A robot's base is open underneath, where its cables turn upward. This piece closes the opening and anchors the cables.

- Opening about 455 mm across. The seat round it reaches to 494 mm and has sixteen M5 threads on a 474 mm circle, the first at 11.25°, then every 22.5°.
- A 0.5 mm gasket lies between seat and cover.
- The floor is 10 mm below the seat. Nothing may touch it, screw heads included.
- A cable clamp with an M8 thread in its foot stands on the inner face, 190 mm from the centre. It holds thirteen leads that flex as the robot turns; the pull is under 100 N.
- Dust and splashes, IP54.
- 200 a year.

Height is the tight limit. Below the seat come 0.5 mm of gasket, the cover and a 5 mm screw head, all within 10 mm. A 3 mm sheet leaves 1.5 mm to the floor.

The cover is a flat disc of S235, laser-cut and painted. It needs no tooling and no machining, because all its holes are plain. At 490 mm across it lies 2 mm inside the seat's edge and leaves 5 mm of metal outside the screw holes.

Sixteen 5.5 mm holes follow the threads. They stand 92 mm apart, which keeps the thin sheet pressed on the gasket. One 9 mm hole, 190 mm from the centre, takes the clamp's M8 screw from below. A button head there is 4.4 mm high and also stays clear of the floor.

CAD program (build123d, mm):

```python
"""Bottom cover."""

import math
from dataclasses import dataclass
from types import SimpleNamespace as Sizes
from build123d import *

PLAY = 0.04
LEAD = 0.8  # chamfer at the mouth of a bore or the end of a spigot
GASKET_T = 0.5
PITCH = {3: 0.5, 4: 0.7, 5: 0.8, 6: 1, 8: 1.25, 10: 1.5, 12: 1.75, 16: 2, 20: 2.5, 24: 3}
CLEARANCE = {3: 3.4, 4: 4.5, 5: 5.5, 6: 6.6, 8: 9, 10: 11, 12: 13.5, 16: 17.5, 20: 22}
COUNTERBORE = {5: 10, 6: 11, 8: 14, 10: 18, 12: 20, 16: 26}
WAYS = {"+X": ((0, 1, 0), (1, 0, 0)), "-X": ((0, -1, 0), (-1, 0, 0)), "+Y": ((-1, 0, 0), (0, 1, 0)),
        "-Y": ((1, 0, 0), (0, -1, 0)), "+Z": ((1, 0, 0), (0, 0, 1)), "-Z": ((1, 0, 0), (0, 0, -1))}


def on(way, x=0, y=0, z=0):
    """The plane through a point that looks the given way."""
    return Plane((x, y, z), x_dir=WAYS[way][0], z_dir=WAYS[way][1])


def polar(radius, angle):
    return radius * math.cos(math.radians(angle)), radius * math.sin(math.radians(angle))


def ring(circle, angles):
    return tuple(polar(circle / 2, angle) for angle in angles)


def evenly(count, start=0):
    return [start + 360 * k / count for k in range(count)]


def in_groups(middles, count, step):
    return [middle + step * (k - (count - 1) / 2) for middle in middles for k in range(count)]


def four(u, v):
    return (u, v), (-u, v), (-u, -v), (u, -v)


def oblong(u0, u1, v0, v1, radius=0):
    return [(u0, v0, radius), (u1, v0, radius), (u1, v1, radius), (u0, v1, radius)]


def corners(points):
    """Each corner (u, v) or (u, v, radius) of a closed outline as the start, middle and end of its rounding."""
    found = []
    for before, here, after in zip(points[-1:] + points[:-1], points, points[1:] + points[:1]):
        tip, radius = Vector(here[:2]), here[2] if len(here) > 2 else 0
        a, b = (Vector(before[:2]) - tip).normalized(), (Vector(after[:2]) - tip).normalized()
        half = math.radians(a.get_angle(b)) / 2
        reach = radius / math.tan(half)
        middle = tip + (a + b).normalized() * radius * (1 / math.sin(half) - 1) if radius else tip
        found.append((tip + a * reach, middle, tip + b * reach))
    return found


def outline(points, at=Plane.XY):
    """A sketch of straight lines and rounded corners."""
    turns, edges = corners(list(points)), []
    for (start, middle, end), following in zip(turns, turns[1:] + turns[:1]):
        if (end - start).length > 1e-6:
            edges.append(Edge.make_three_point_arc(start, middle, end))
        if (following[0] - end).length > 1e-6:
            edges.append(Edge.make_line(end, following[0]))
    return at * Face(Wire(edges))


def circle(d, at=Plane.XY):
    return at * Face(Wire.make_circle(d / 2))


def half_section(points, at=Plane.XY):
    """The (radius, height) outline of a round body that stands on a plane."""
    return at.location * outline(points, Plane.XZ)


def axis_of(plane):
    return Axis(plane.origin, plane.z_dir)


def spun(points, at=Plane.XY):
    return Solid.revolve(half_section(points, at), 360, axis_of(at))


@dataclass(frozen=True)
class Holes:
    """Drilled holes. kind: through, blind, tapped, tapped through, reamed or reamed to the end. sink: a counterbore's diameter and depth. rise: metal over the plane. fine: a fine pitch. spare: pitches drilled past a blind thread."""
    at: Plane
    spots: tuple
    d: float
    depth: float
    kind: str = "through"
    sink: tuple = ()
    rise: float = 0
    fine: float = 0
    spare: float = 3

    @property
    def pitch(self):
        return self.fine or PITCH[self.d]

    @property
    def drill(self):
        if "reamed" in self.kind:
            return round(self.d - (0.2 if self.d <= 13 else 0.5), 1)
        return round(self.d - self.pitch + 0.01, 1) if "tapped" in self.kind else self.d

    @property
    def reach(self):
        """How deep the tap or reamer goes."""
        return self.depth + (2 * self.pitch if self.kind == "tapped through" else 0)

    @property
    def drilled(self):
        """How deep the drill's full diameter goes."""
        return self.reach + (self.spare * self.pitch if self.kind == "tapped" else 2 if self.kind == "reamed" else 0)

    def solids(self):
        steps = [self.sink] if self.sink else []
        steps += [(self.d, self.reach)] + [(self.drill, self.drilled)] * (self.drilled > self.reach)
        points, level = [(0, self.rise)], self.rise
        for d, depth in steps:
            points, level = points + [(d / 2, level), (d / 2, -depth)], -depth
        cutter = spun(points + [(0, level - 0.18 * self.drill)])
        return [self.at.location * Pos(spot) * cutter for spot in self.spots]


@dataclass(frozen=True)
class Bore:
    """A bore with a lead-in, opened from a rough hole of diameter cored."""
    at: Plane
    d: float
    depth: float
    cored: float = 0
    lead: float = LEAD
    rise: float = 0

    def solids(self):
        r = self.d / 2
        mouth = [(r + self.lead, 0), (r, -self.lead)] if self.lead else [(r, self.rise)]
        return [spun([(0, self.rise), *mouth, (r, -self.depth), (0, -self.depth)], self.at)]


def machine(*features):
    """Cuts the features out of the part that is being built: faces and bores one by one, then all the holes."""
    for feature in features:
        if not isinstance(feature, Holes):
            add(feature.solids(), mode=Mode.SUBTRACT)
    if holes := [solid for feature in features if isinstance(feature, Holes) for solid in feature.solids()]:
        add(holes, mode=Mode.SUBTRACT)


@dataclass(frozen=True)
class Bolts:
    """A pattern of cap screws, class 12.9 at the reducers and 10.9 elsewhere. Each method takes the joint face, as a plane that looks toward the heads."""
    spots: tuple
    size: int
    length: int
    grip: float

    def through(self, joint, thick=0, rise=0):
        """Holes in the clamped piece, counterbored if it is thicker than the grip."""
        sink = (COUNTERBORE[self.size], thick - self.grip) if thick else ()
        return Holes(joint.offset(thick or self.grip), self.spots, CLEARANCE[self.size], (thick or self.grip) + 1, sink=sink, rise=rise)

    def tapped(self, joint, wall=0):
        """Threads in the piece below: blind, or through a wall."""
        return Holes(joint, self.spots, self.size, wall or self.length - self.grip + 1.5 * PITCH[self.size], "tapped through" if wall else "tapped")

    def places(self, joint, frame=Location()):
        return [frame * joint.location * Pos(*spot, self.grip) for spot in self.spots]


TWIST = Sizes(case=((166, 48), (132 - PLAY, 63)), case_from=4, seat=48, pilot=132, output=((116, 20), (124, 40), (116, 50)),
              recess=(60, 5), input=((28, 25), (40, 40), (28, 51), (20 - 0.01, 69)), input_from=15, ratio=31,
              case_bolts=Bolts(ring(150, in_groups((90, 270), 5, 22.5)), 8, 50, 38), output_bolts=Bolts(ring(84, in_groups(evenly(3, 90), 3, 22)), 8, 25, 10),
              case_seal=(134, 2), output_seal=(102, 2))
INPUT_SCREW = 6
PLATE_BOLTS = Bolts((*four(119, 92), (0, 92), (0, -92)), 6, 16, 4.5)
SLEEVE_D = 90
SLEEVE_FLANGE = 128
SLEEVE_BOLTS = Bolts(ring(112, evenly(4, 45)), 6, 16, 7)
BOTTOM_D = 490
BOTTOM_T = 3
BOTTOM_CLAMP_AT = (0, -190)
BOTTOM_BOLTS = Bolts(ring(474, evenly(16, 11.25)), 5, 16, BOTTOM_T + GASKET_T)
PAWL = Sizes(width=30, length=130, eye=48, boss=56, lug=(55, 115, 40, 282), buffer_at=93)
PAWL_SCREW = Sizes(shoulder=20, length=20.2, head=(30, 14), thread=16, stud=22)  # ISO 7379
HARNESS_SPACER = (12, 6.4, 38)
HARNESS_BOLTS = Bolts(((-63, 75), (-63, -75)), 6, 50, HARNESS_SPACER[2] + 4)
CLAMP_SCREW = 8
COVER_D = 86
COVER_T = 3
COVER_BOLTS = Bolts(ring(72, evenly(4, 45)), 5, 12, COVER_T)
STRAP_T = 5
STRAP_CLAMP = (26, -180)
STRAP_BOLTS = Bolts(((38, 0), (-2, 0)), 6, 16, STRAP_T)
CARTRIDGE_D = 72
CARTRIDGE_SHIM = 1  # ground to suit: it sets the bend pinion's mounting distance
CARTRIDGE_BOLTS = Bolts(ring(86, evenly(4, 45)), 5, 12, 3.5 + CARTRIDGE_SHIM)
CROSS_HALF = 56
CROSS_RIGHT = 132
SIDE_HUB_D = 150
DRUM_D = 166
LOBE_R = 40
GEAR_COVER_T = 12  # it carries the twist reducer, so it lies metal to metal on a film of flange sealant
SIDE_BOLTS = Bolts(ring(134, evenly(6)), 5, 16, 4.5)
MITRE_SCREW = (5, 16)
SIDE_COVER_T, PLATE_T, DOG_T, WASHER_T = 4, 4, 20, 3
PLATE_OUTLINE = oblong(-129, 129, -102, 102, 10)
CONNECTORS, CONNECTOR_HOLE = ((-76, 0), (-22, 0)), (35, 112)  # Han 24B bulkhead housings
BUTTONS, BUTTON_HOLE, EARTH_AT = tuple((u, v) for v in (36, 0, -36) for u in (46, 74)), 12.3, (9, -68)
KEY_AT = (60, -64)
KEY_THREAD = (16, 1)
BOARD_AT = (60, 0)
BOARD_SPOTS = four(37, 65)
DOG_OUTLINE = [(-41, 14, 2), (-41, -14, 2), (-24, -14, 4), (-24, -51, 2), (24, -51, 2), (24, -14, 4), (41, -14, 2), (41, 14, 2)]
PAWL_OUTLINE = [(-PAWL.eye / 2, PAWL.eye / 2, PAWL.eye / 2 - 1), (-PAWL.eye / 2, -20, 20), (-PAWL.width / 2, -50, 20), (-PAWL.width / 2, -PAWL.length, PAWL.width / 2 - 0.5)]
PAWL_OUTLINE += [(-u, v, r) for u, v, r in PAWL_OUTLINE[::-1]]
PAWL_HOLE = Bore(Plane.XY.offset(DOG_T), PAWL_SCREW.shoulder + 0.1, DOG_T + 1, PAWL_SCREW.shoulder - 4)
GROMMET_HOLE = 70
GEAR_COVER_OUTLINE = [(-DRUM_D / 2, -DRUM_D / 2, DRUM_D / 2 - 0.5), (34.4, -DRUM_D / 2, DRUM_D / 2), (61.4, -CROSS_HALF, 4), (CROSS_RIGHT, -CROSS_HALF, LOBE_R),
                      (CROSS_RIGHT, CROSS_HALF, LOBE_R), (61.4, CROSS_HALF, 4), (34.4, DRUM_D / 2, DRUM_D / 2), (-DRUM_D / 2, DRUM_D / 2, DRUM_D / 2 - 0.5)]


def bolt_holes(bolts):
    return [(CLEARANCE[bolts.size], spot) for spot in bolts.spots]


BLANKS = {
    "connector plate": (PLATE_T, PLATE_OUTLINE, [*bolt_holes(PLATE_BOLTS), *((BUTTON_HOLE, spot) for spot in BUTTONS), (CLEARANCE[6], EARTH_AT), (KEY_THREAD[0] + 0.3, KEY_AT),
                                                 *((CLEARANCE[4], (BOARD_AT[0] + u, BOARD_AT[1] + v)) for u, v in BOARD_SPOTS),
                                                 *(oblong(u - CONNECTOR_HOLE[0] / 2, u + CONNECTOR_HOLE[0] / 2, v - CONNECTOR_HOLE[1] / 2, v + CONNECTOR_HOLE[1] / 2, 3) for u, v in CONNECTORS)]),
    "plate gasket": (GASKET_T, PLATE_OUTLINE, [*bolt_holes(PLATE_BOLTS), oblong(-108, 108, -81, 81, 12)]),
    "sleeve gasket": (GASKET_T, SLEEVE_FLANGE, [*bolt_holes(SLEEVE_BOLTS), (SLEEVE_D + 0.5, (0, 0))]),
    "access cover": (COVER_T, COVER_D, bolt_holes(COVER_BOLTS)),
    "clamp cover": (COVER_T, COVER_D, [*bolt_holes(COVER_BOLTS), (CLEARANCE[CLAMP_SCREW], (0, 0))]),
    "side cover": (SIDE_COVER_T, SIDE_HUB_D - 2, bolt_holes(SIDE_BOLTS)),
    "side gasket": (GASKET_T, SIDE_HUB_D - 2, [*bolt_holes(SIDE_BOLTS), (122, (0, 0))]),
    "gear cover": (GEAR_COVER_T, GEAR_COVER_OUTLINE, [(TWIST.pilot - 4, (0, 0))]),
    "harness plate": (PLATE_T, [(55, -40, 40), (55, 40, 40), (-76, 100, 12), (-76, -100, 12)], [*bolt_holes(HARNESS_BOLTS), (GROMMET_HOLE, (0, 0))]),
    "harness strap": (STRAP_T, [(48, 14, 5), (-12, 14, 5), (-12, -14, 20), (10, -194, 8), (42, -194, 8), (48, -14, 20)], [*bolt_holes(STRAP_BOLTS), (CLEARANCE[CLAMP_SCREW], STRAP_CLAMP)]),
    "waist dog": (DOG_T, DOG_OUTLINE, []),
    "waist pawl": (DOG_T, PAWL_OUTLINE, [(PAWL_HOLE.cored, (0, 0))]),
    "bottom cover": (BOTTOM_T, BOTTOM_D, [*bolt_holes(BOTTOM_BOLTS), (CLEARANCE[CLAMP_SCREW], BOTTOM_CLAMP_AT)]),
    "bottom gasket": (GASKET_T, BOTTOM_D, [*bolt_holes(BOTTOM_BOLTS), (458, (0, 0))]),
    "cartridge shim": (CARTRIDGE_SHIM, 98, [*bolt_holes(CARTRIDGE_BOLTS), (CARTRIDGE_D + 0.5, (0, 0))]),
    "input washer": (WASHER_T, 28, [(CLEARANCE[INPUT_SCREW], (0, 0))]),
    "mitre washer": (WASHER_T, 22, [(CLEARANCE[MITRE_SCREW[0]], (0, 0))]),
}


def plate_piece(name, *features):
    thickness, edge, openings = BLANKS[name]
    with BuildPart() as plate:
        extrude(outline(edge) if isinstance(edge, list) else circle(edge), thickness, dir=(0, 0, 1))
        for opening in openings:
            extrude(outline(opening) if isinstance(opening, list) else circle(opening[0], on("+Z", *opening[1])), thickness, dir=(0, 0, 1), mode=Mode.SUBTRACT)
        machine(*features)
    return plate.part


result = plate_piece('bottom cover')
```
